A sprayer's right wing floats from 3 degrees down to 10 up about a fore-and-aft pin, and this shield must keep light and wind out of the joint at the front. All sizes are from the pin's middle. The centre hood's cloth ends 75 mm inboard; its front hangs 300 mm ahead, down to 910 mm below. The shield passes behind it and is carried by a 2 mm aluminium cheek that stands 8 to 10 mm outboard. The cheek's edge slopes from 185 mm ahead and 240 down to 280 ahead and 285 down, then drops straight to 910 down. A 315 mm wide cloth skirt hangs from the shield's foot on two 4.8 mm tapping screws. Ten a year, outdoors.

As the wing rises, points below the pin swing outward, and the lowest move most. At 10 degrees the foot moves out by about 910 × sin 10° = 158 mm. The lower part therefore reaches 315 mm in from the wing's frame line and still overlaps the cloth by 67 mm. Near the top 165 mm is enough, so the sheet steps back there.

It is 2 mm 5052-H32, which folds well and welds to the aluminium cheek. One bend joins the sloping top to the upright face, which stands 20 mm behind the hood's front. The sheet runs 6 mm past the cheek's line to leave a land for the weld.

Two 3.8 mm pilot holes, 245 mm apart and 18 mm above the foot, take the skirt's screws. Laser cutting makes the step and holes in one setting, so ten a year need no tool.

The model, in build123d:

```python
"""Right front lap: the shield, with x forward, y to the left and z up from the ground. The pin's middle is at (0, -2160, 1360)."""

import math
from build123d import *

HINGE_Y = 2160
HEM, HEM_SLOPE, BREAK_Z, REAR_SLOPE, ROOF_Z, BROW_X, FRONT_SLOPE = (-2545, 205), 55, 795, 23, 1310, -110, 25
BREAK = (HEM[0] + (BREAK_Z - HEM[1]) / math.tan(math.radians(HEM_SLOPE)), BREAK_Z)
RIDGE = (BREAK[0] + (ROOF_Z - BREAK_Z) / math.tan(math.radians(REAR_SLOPE)), ROOF_Z)
WING_FRONT_X = 905
SKIRT_TOP = 450
PILOT_D = 3.8
JOINT_GAP = 5
WING_FRAME_Y = HINGE_Y + 2 * JOINT_GAP
LAP_SHEET = 2
LAP_R = 4
LAP_DEPTH = 48
LAP_LAND = 6
FRONT_LAP_XS, FRONT_LAP_REACHES = (185, 278), (165, 315)
LAP_SCREW_RISE = 18
LAP_SCREW_INSET = 35
FORE = (1, 0, 0)
LEFT = (0, 1, 0)
CUT = Mode.SUBTRACT


def facing(at, way, across=None):
    return Plane(at, x_dir=across, z_dir=way).location


def blend(before, corner, after, radius):
    """Start, middle and end of the arc that rounds a corner."""
    u, v = (before - corner).normalized(), (after - corner).normalized()
    half = math.radians(u.get_angle(v)) / 2
    reach = radius / math.tan(half)
    return corner + u * reach, corner + (u + v).normalized() * (radius / math.sin(half) - radius), corner + v * reach


def rounded(corners, closed=False):
    """A line through corners (u, v) or (u, v, radius)."""
    points = [Vector(*c[:2]) for c in corners]
    turns = [blend(points[k - 1], p, points[(k + 1) % len(points)], c[2]) if len(c) > 2 else (p, None, p) for k, (p, c) in enumerate(zip(points, corners))]
    edges = []
    for (start, middle, end), following in zip(turns, turns[1:] + turns[:closed]):
        if middle is not None:
            edges.append(Edge.make_three_point_arc(start, middle, end))
        if (following[0] - end).length > 1e-6:
            edges.append(Edge.make_line(end, following[0]))
    return Wire(edges)


def outline(*corners):
    return Face(rounded(corners, closed=True))


def shifted(points, distance):
    """The same line, moved to its left."""
    line = [Vector(*p[:2]) for p in points]
    normals = [Vector(0, 0, 1).cross(b - a).normalized() for a, b in zip(line, line[1:])]
    moved = [p + (m + n) * (distance / (1 + m.dot(n))) for p, m, n in zip(line, normals[:1] + normals, normals + normals[-1:])]
    return [(p.X, p.Y) for p in moved]


def folded(points, thickness, radius):
    """The section of a sheet that lies to the left of a line; a corner may give its own inside radius."""
    left, near, far = shifted(points, thickness), [], []
    for a, b, c, q in zip(points, points[1:], points[2:], left[1:]):
        inside = b[2] if len(b) > 2 else radius
        turns_left = (b[0] - a[0]) * (c[1] - b[1]) > (b[1] - a[1]) * (c[0] - b[0])
        near.append((*b[:2], inside + thickness * turns_left))
        far.append((*q, inside + thickness * (not turns_left)))
    return outline(points[0], *near, points[-1], left[-1], *far[::-1], left[0])


def cross_hole(d, length, at, way):
    with Locations(facing(at, way)):
        Cylinder(d / 2, length, mode=CUT)


def about(half):
    return -half, half


def roof_line(front_x):
    return [HEM, BREAK, RIDGE, (BROW_X, ROOF_Z), (front_x, ROOF_Z - (front_x - BROW_X) * math.tan(math.radians(FRONT_SLOPE)))]


def roof_height(x, depth=0):
    line = shifted(roof_line(WING_FRONT_X), -depth)
    a, b = next(((a, b) for a, b in zip(line, line[1:]) if x <= b[0]), line[-2:])
    return a[1] + (x - a[0]) * (b[1] - a[1]) / (b[0] - a[0])


def across(section, y0, y1, mode=Mode.ADD):
    """Extrudes a section in x and z from y0 to y1."""
    extrude(Pos(0, y0, 0) * (Plane.XZ * section), y1 - y0, dir=LEFT, mode=mode)


def lap_screw_ys(reach):
    """From the middle of a lap's foot."""
    return about(reach / 2 - LAP_SCREW_INSET)


def lap(lines, reaches, x, foot, side):
    """Each line is the underside of one step of its width; a skirt is screwed to its foot."""
    with BuildPart() as sheet:
        for line, reach in zip(lines, reaches):
            across(folded(line, LAP_SHEET, LAP_R), WING_FRAME_Y - reach, WING_FRAME_Y + LAP_LAND)
        for y in lap_screw_ys(reaches[-1]):
            cross_hole(PILOT_D, 3 * LAP_SHEET, (x, WING_FRAME_Y - reaches[-1] / 2 + y, foot + LAP_SCREW_RISE), FORE)
        if side < 0:
            mirror(about=Plane.XZ, mode=Mode.REPLACE)
    return sheet.part


side = -1

x = FRONT_LAP_XS[1]
line = [*[(u, roof_height(u, LAP_DEPTH + LAP_SHEET)) for u in FRONT_LAP_XS], (x, SKIRT_TOP)]

result = lap([line, [(x, line[1][1] - 60), line[-1]]], FRONT_LAP_REACHES, x, SKIRT_TOP, side)
```
